This wing panel lies between a drone's hull and its port rear nacelle, 294 mm outboard. 40 a year.

Datum: spar axis at the root face. The spar is a 12 mm tube ground to 11.9 mm; it sweeps aft 4.2° and rises 1.4° outboard. A 12 mm torque tube runs parallel, 14.5 mm ahead, from 3 mm inside the root into the nacelle. Chord falls from 145.6 to 119.2 mm; section 13.5% thick, 2% camber, set 1° nose up.

At the root, a 4 mm dowel, 20 mm long and half outside, sits 58 mm aft. A connector with a 39.1 × 12.5 mm flange, seated 1.7 mm proud, is centred 27.9 mm aft, screws 33.3 mm apart. The hull has a 9.6 × 7.6 mm socket, 13.5 mm deep, 23.3 mm ahead, with an M3 locking screw from below, 7.5 mm in.

Finished cables with a 16 × 8.2 mm plug pass through at 52% chord. The nacelle's cable pocket there is 24.3 × 11.1 mm. A rotor beyond lifts with 27 N, 248 mm behind the spar.

Twist governs: 27 × 0.248 = 6.7 N m, which leaves at the dowel as 6.7/0.058 = 115 N. The connector's window sits between dowel and spar, right in that path.

I print the panel in PA12, standing on its root, with 0.8 mm skins. A collar 31 mm long and 7.5 mm deep joins both skins behind the connector. It narrows the opening to a 22 × 8.8 mm cable way, which still passes the plug, and carries the dowel's force past it.

The root rib is 2.2 mm, the outer one 1.8 mm, with two of 1.2 mm between. Upright 1.2 mm webs tie both skins to the spar. The torque tube is bonded in a 12.3 mm bore, with a collar 15 mm deep at its root end.

A 9 × 7 × 13 mm tongue enters the hull's socket with 0.3 mm a side and has a 3.4 mm hole for the lock screw. At the outer end a 5 mm spigot with 1 mm walls lines up the cable way.

CAD program (build123d, mm):

```python
"""Port rear inner panel, drawn in the aircraft's axes: x to port from the centre plane, y aft from the nose, z up from the feet.

The brief's datum, the spar axis at the root face, lies at (82, 793.9, 206.3).
"""

import math
from collections import namedtuple
from functools import cache
from build123d import *

Pod = namedtuple("Pod", "rows full waist x")
FRONT_POD = Pod(((12, 0, 178, 178), (20, 14, 190, 167), (37, 22, 198, 161), (64, 27, 202, 158), (120, 28, 203, 157),
                 (170, 27, 201, 158), (203, 24, 198, 163), (226, 16, 191, 170), (238, 0, 181, 181)), (2.4, 3), 0.45, 416)
REAR_POD = Pod(((793, 0, 211, 211), (801, 17, 214, 204), (820, 24, 217, 198), (870, 25, 219, 190), (920, 25, 219, 183),
                (990, 25, 219, 174), (1040, 25, 219, 171), (1068, 23, 219, 175), (1085, 13, 218, 192), (1093, 0, 213, 213)), (2.3, 4.5), 0.42, 409)
Wing = namedtuple("Wing", "lead sweep chord taper height rise incidence skin")
FRONT_WING = Wing(137, 0.033, 167, -0.11, 185, 0, 2.5, 0.85)
REAR_WING = Wing(742, 0.1, 153, -0.09, 203, 0.024, 1, 0.8)
THICKNESS, CAMBER, TRAILING_EDGE = 0.135, 0.02, 1.0  # section
FRONT_ROOT, REAR_ROOT = 104, 82
BOND = 0.15
SPAR_SHARE = 0.3
WAY_SHARE = 0.52
PIN_SHARE = 0.7
LOCK_SHARE = 0.14
SPAR_D = 12
TUBE_PLAY = 0.1
WING_TUBE_D = 12
WING_TUBE_OFFSET = Vector(0, -14.5, -0.3)
WING_TUBE_SPAN = (REAR_ROOT + 3, REAR_POD.x + 27)
WING_TUBE_SEAT = 12
ROOT_RIB = 2.2
RIB = 1.8
INNER_RIB = 1.2
SPAR_WEB = 1.2
POD_STUB = 33
WAY = (22, 8.8)
DSUB_FLANGE, DSUB_SCREWS, DSUB_MATED, DSUB_FLOAT = (39.1, 12.5, 0.9), 33.3, 6.7, 0.3  # it floats on its bushes, so spar and pin alone carry the wing
DSUB_BACK = (27.5, 10.7, 4.5)
PLUG_BEHIND, PLUG_DROP, PLUG_PAD = 27.9, 0.2, 1.7  # from the spar, under the mean line, and its bosses on the root face, square to the spar
PLUG_COLLAR, PLUG_ROOM = (31, 7.5), 0.5  # its length and its depth from the root face, and the room behind the plug's shell
SOCKET_SEAT = PLUG_PAD + DSUB_MATED + 2 * DSUB_FLANGE[2]
PILOT_D = 1.7  # for the 2.2 tapping screws
LOCK_TONGUE = (9, 7, 13)
LOCK_SCREW_IN = 7.5
PIN_D, PIN_LENGTH = 4, 20
PIN_BUSH = (10, 8, 6)
PIN_SLOT = (5.6, 4.1)
PIN_BUSH_IN = 0.5
SOCKET_X, SOCKET_Y, SOCKET_Z, SOCKET_TOP = (148, 181), (152, 179), 177.5, 189


def block(x0, x1, y0, y1, z0, z1):
    return Solid.make_box(x1 - x0, y1 - y0, z1 - z0, Plane((x0, y0, z0)))


def bar(start, end, d):
    start, end = Vector(start), Vector(end)
    return Solid.make_cylinder(d / 2, (end - start).length, Plane(start, z_dir=end - start))


def spot(origin, z_dir=(0, 0, 1), x_dir=None):
    return Location(Plane(origin, x_dir=x_dir, z_dir=z_dir))


def outline(corners):
    """A flat face through corners (u, v, radius)."""
    edges, points = [], []
    for before, (u, v, radius), after in zip(corners[-1:] + corners[:-1], corners, corners[1:] + corners[:1]):
        corner = Vector(u, v)
        back, on = (Vector(*before[:2]) - corner).normalized(), (Vector(*after[:2]) - corner).normalized()
        half = math.acos(back.dot(on)) / 2
        reach = radius / math.tan(half)
        points.append((corner + back * reach, corner + (back + on).normalized() * (radius / math.sin(half) - radius), corner + on * reach, radius))
    for (start, middle, end, radius), following in zip(points, points[1:] + points[:1]):
        if radius:
            edges.append(Edge.make_three_point_arc(start, middle, end))
        if (following[0] - end).length > 1e-6:
            edges.append(Edge.make_line(end, following[0]))
    face = Face(Wire(edges))
    return face if face.normal_at().Z > 0 else -face


def across(corners, x0, x1):
    """A side view (y, z, radius) drawn out along x."""
    return Solid.extrude(Plane.YZ.offset(x0) * outline(corners), (x1 - x0, 0, 0))


def stadium(length, width, depth):
    """A bar with round edges: its length along x, from z = 0 to depth."""
    a, r = length / 2, width / 2
    return Solid.extrude(outline(((-a, -r, r), (a, -r, r), (a, r, r), (-a, r, r))), (0, 0, depth))


def slab(length, width, low, high, corner=1.0):
    """A plate with round corners about the z axis."""
    a, b = length / 2, width / 2
    return Solid.extrude(outline(((-a, -b, corner), (a, -b, corner), (a, b, corner), (-a, b, corner))), (0, 0, high - low)).moved(Pos(0, 0, low))


def foil(chord, thick, camber=0.0, inset=0.0, cut=1.0, edge=TRAILING_EDGE):
    """A four-digit section as (aft, up), from the upper trailing edge round the nose; cut ends it at that share of the chord."""
    def point(t):
        s = cut * t * t * (1.5 - 0.5 * t * t)
        half = 5 * thick * (0.2969 * math.sqrt(s) - 0.126 * s - 0.3516 * s ** 2 + 0.2843 * s ** 3 - 0.1036 * s ** 4) + edge * s / 2
        return Vector(chord * s, 4 * camber * chord * s * (1 - s) + math.copysign(half, t))
    points = []
    for k in range(10, -11, -1):
        share = k / 10
        if abs(k) < 10:
            way = (point(share + 0.001) - point(share - 0.001)).normalized()
        else:
            way = (point(share) - point(share * 0.95)).normalized() * share
        points.append(point(share) + Vector(way.Y, -way.X) * inset)
    return [(p.X, p.Y) for p in points]


def foil_wire(points):
    return Wire([Edge.make_spline(points, parameters=list(range(len(points)))), Edge.make_line(points[-1], points[0])])


def wing_chord(wing, x):
    return wing.chord + wing.taper * x


def wing_point(wing, x, aft, up=0.0):
    tilt = math.radians(wing.incidence)
    return Vector(x, wing.lead + wing.sweep * x + aft * math.cos(tilt) + up * math.sin(tilt),
                  wing.height + wing.rise * x - aft * math.sin(tilt) + up * math.cos(tilt))


def mean_line(wing, x, share):
    """The point midway between the skins at that share of the chord."""
    chord = wing_chord(wing, x)
    return wing_point(wing, x, share * chord, 4 * CAMBER * chord * share * (1 - share))


def wing_points(wing, x, inset=0.0, cut=1.0):
    chord = wing_chord(wing, x)
    return [wing_point(wing, x, *p) for p in foil(chord, THICKNESS * chord, CAMBER, inset, cut)]


def wing_body(wing, start, end, inset=0.0, cut=1.0):
    return Solid.make_loft([foil_wire(wing_points(wing, x, inset, cut)) for x in (start, end)], ruled=True)


def root_of(wing):
    return FRONT_ROOT if wing is FRONT_WING else REAR_ROOT


def pod_of(wing):
    return FRONT_POD if wing is FRONT_WING else REAR_POD


def spar_point(wing, x):
    through = mean_line(wing, pod_of(wing).x, SPAR_SHARE)
    return through + Vector(1, wing.sweep + SPAR_SHARE * wing.taper, wing.rise) * (x - through.X)


def spar_way(wing):
    return (spar_point(wing, 100) - spar_point(wing, 0)).normalized()


def chord_spot(wing, x, share):
    """On the mean line: z outboard along the spar, x aft, y up."""
    way, aft = spar_way(wing), (wing_point(wing, x, 1) - wing_point(wing, x, 0))
    return spot(mean_line(wing, x, share), way, aft - way * aft.dot(way))


def root_spot(wing, share):
    return chord_spot(wing, root_of(wing), share)


def plug_spot(wing):
    return root_spot(wing, SPAR_SHARE + PLUG_BEHIND / wing_chord(wing, root_of(wing))) * Pos(0, -PLUG_DROP, 0)


def connector_spots(wing):
    """The seats of the plug's and of the socket's flange; z points to the other half."""
    return plug_spot(wing) * Pos(0, 0, -PLUG_PAD) * Rot(0, 180, 0), plug_spot(wing) * Pos(0, 0, -SOCKET_SEAT)


def connector_screws(seat):
    return [seat * Pos(x, 0, DSUB_FLANGE[2]) for x in (DSUB_SCREWS / 2, -DSUB_SCREWS / 2)]


def wing_tube_point(x):
    return spar_point(REAR_WING, x) + WING_TUBE_OFFSET


def connector_bosses(wing, way):
    """They carry the connector's flange and take its screws; way is 1 in the wing and -1 in the fuselage."""
    return [at * bar((0, 0, -DSUB_FLANGE[2]), (0, 0, -11.5), 5) for at in connector_screws(connector_spots(wing)[way < 0])]


def root_bosses(wing, way):
    """Bosses round spar, pin and connector behind a root rib."""
    flip, seat, pin = Rot(0, 90 - 90 * way, 0), connector_spots(wing)[way < 0], PIN_LENGTH / 2 + 2.5
    bosses = [spot(spar_point(wing, root_of(wing)), spar_way(wing)) * flip * bar((0, 0, 0), (0, 0, 10), SPAR_D + 4.4)]
    if way > 0:
        return bosses + [root_spot(wing, PIN_SHARE) * bar((0, 0, 0), (0, 0, pin), PIN_D + 3.4),
                         seat * slab(PLUG_COLLAR[0], 30, -PLUG_PAD - PLUG_COLLAR[1], 0)]
    return bosses + [*connector_bosses(wing, way), seat * slab(DSUB_FLANGE[0] + 3, 30, -2, SOCKET_SEAT),
                     root_spot(wing, PIN_SHARE) * slab(PIN_BUSH[0] + 3, 30, -PIN_BUSH[2] - 2, 0)]


def root_seats(wing, way):
    """The seats of plug and pin in the wing, or of socket and bush in the fuselage."""
    seat, pin, play = connector_spots(wing)[way < 0], root_spot(wing, PIN_SHARE), 2 * DSUB_FLOAT
    seats = [seat * slab(DSUB_BACK[0] + play, DSUB_BACK[1] + play, -DSUB_BACK[2] - (PLUG_ROOM if way > 0 else 3), 1, 2),
             *(at * bar((0, 0, 0), (0, 0, -10.5), PILOT_D) for at in connector_screws(seat))]
    if way > 0:
        return seats + [pin * bar((0, 0, -2), (0, 0, PIN_LENGTH / 2), PIN_D + 2 * BOND),
                        seat * Rot(0, 180, 0) * stadium(*WAY, PLUG_PAD + PLUG_COLLAR[1] + 1)]
    return seats + [seat * slab(DSUB_FLANGE[0] + play, DSUB_FLANGE[1] + play, 0, SOCKET_SEAT + 3, 1 + DSUB_FLOAT),
                    pin * block(*(side * (size / 2 + BOND) for size in PIN_BUSH[:2] for side in (-1, 1)), -PIN_BUSH_IN - PIN_BUSH[2], 2),
                    pin * Rot(0, 180, 0) * stadium(PIN_SLOT[0] + 1, PIN_SLOT[1] + 1, PIN_LENGTH / 2 + 1)]


def lock_spot(wing):
    """On the lock tongue's underside, where the screw enters; z down."""
    return root_spot(wing, LOCK_SHARE) * Pos(0, -LOCK_TONGUE[1] / 2, -LOCK_SCREW_IN) * Rot(90, 0, 0)


def ribs(*stations):
    return [block(x - INNER_RIB / 2, x + INNER_RIB / 2, 0, 1000, 150, 260) for x in stations]


def spar_hole(wing, start, end, d):
    return bar(spar_point(wing, start), spar_point(wing, end), d - TUBE_PLAY + 2 * BOND)


def spar_webs(wing, start, end, d):
    """Upright webs that bond both skins to the spar; they leave a glue line, so that the ribs alone locate it."""
    web = block(-20, 20, -SPAR_WEB / 2, SPAR_WEB / 2, 0, end - start)
    return list((spot(spar_point(wing, start), spar_way(wing), (0, 0, 1)) * web - spar_hole(wing, start - 1, end + 1, d + BOND)).solids())


def cable_way(wing, x, start, end, grow=0.0, size=WAY):
    """A slot through the rib at x, from start to end along the spar."""
    return chord_spot(wing, x, WAY_SHARE) * Pos(0, 0, start) * stadium(size[0] + 2 * grow, size[1] + 2 * grow, end - start)


SPIGOT_WALL, SPIGOT_LENGTH = 1, 5


def socket_outline(grow=0.0):
    """The leg socket seen from above: a block for the leg, and behind it a lug round the spar."""
    (x0, x1), y0, back = SOCKET_X, SOCKET_Y[0], spar_point(FRONT_WING, 0).Y + SPAR_D / 2 + 2
    return outline(((x0 - grow, y0 - grow, 4), (x1 + grow, y0 - grow, 4), (x1 + grow, back + grow, 2), (x0 - grow, back + grow, 2)))


def wing_tube_hole():
    return bar(wing_tube_point(WING_TUBE_SPAN[0]), wing_tube_point(WING_TUBE_SPAN[1] + 1), WING_TUBE_D + 2 * BOND)


SOCKET_LUG_TOP = 193.3


def socket_body(grow=0.0, below=0.0):
    whole = Solid.extrude(socket_outline(grow).moved(Pos(0, 0, SOCKET_Z - below)), (0, 0, SOCKET_LUG_TOP - SOCKET_Z + below + grow))
    return whole - block(0, 200, 100, SOCKET_Y[1] - grow, SOCKET_TOP + grow, 200)


def inner_ribs(wing):
    return SOCKET_X[1] + 1.5 if wing is FRONT_WING else 180, 280


@cache
def inner_panel(wing):
    root, end = root_of(wing), pod_of(wing).x - POD_STUB
    wide, high, long = LOCK_TONGUE
    stations = inner_ribs(wing)
    kept = ribs(*stations) + root_bosses(wing, 1) + spar_webs(wing, root, end, SPAR_D)
    if wing is FRONT_WING:
        kept += [socket_body(1.6, 10), block(SOCKET_X[0] - 1.6, SOCKET_X[1] + 1.6, SOCKET_Y[1] - 1.6, spar_point(wing, 0).Y + SPAR_D / 2, SOCKET_TOP, 210)]
    else:
        kept.append(bar(wing_tube_point(root), wing_tube_point(WING_TUBE_SPAN[0] + WING_TUBE_SEAT), WING_TUBE_D + 8))
    with BuildPart() as panel:
        add(wing_body(wing, root, end))
        add(wing_body(wing, root + ROOT_RIB, end - RIB, wing.skin, 0.94) - kept, mode=Mode.SUBTRACT)
        add([root_spot(wing, LOCK_SHARE) * across(((-high / 2, 1.5, 0), (-high / 2, 1 - long, 0), (1 - high / 2, -long, 0), (high / 2 - 1, -long, 0),
                                                    (high / 2, 1 - long, 0), (high / 2, 1.5, 0)), -wide / 2, wide / 2),
             cable_way(wing, end, -1, SPIGOT_LENGTH, SPIGOT_WALL), *connector_bosses(wing, 1)])
        add([spar_hole(wing, root - 2, end + 2, SPAR_D), *root_seats(wing, 1), *(cable_way(wing, x, -8, 8) for x in (*stations, end)),
             lock_spot(wing) * bar((0, 0, 0), (0, 0, -high), 3.4)], mode=Mode.SUBTRACT)
        add(socket_body(BOND, 10) if wing is FRONT_WING else wing_tube_hole(), mode=Mode.SUBTRACT)
    return panel.part


result = inner_panel(REAR_WING)
```
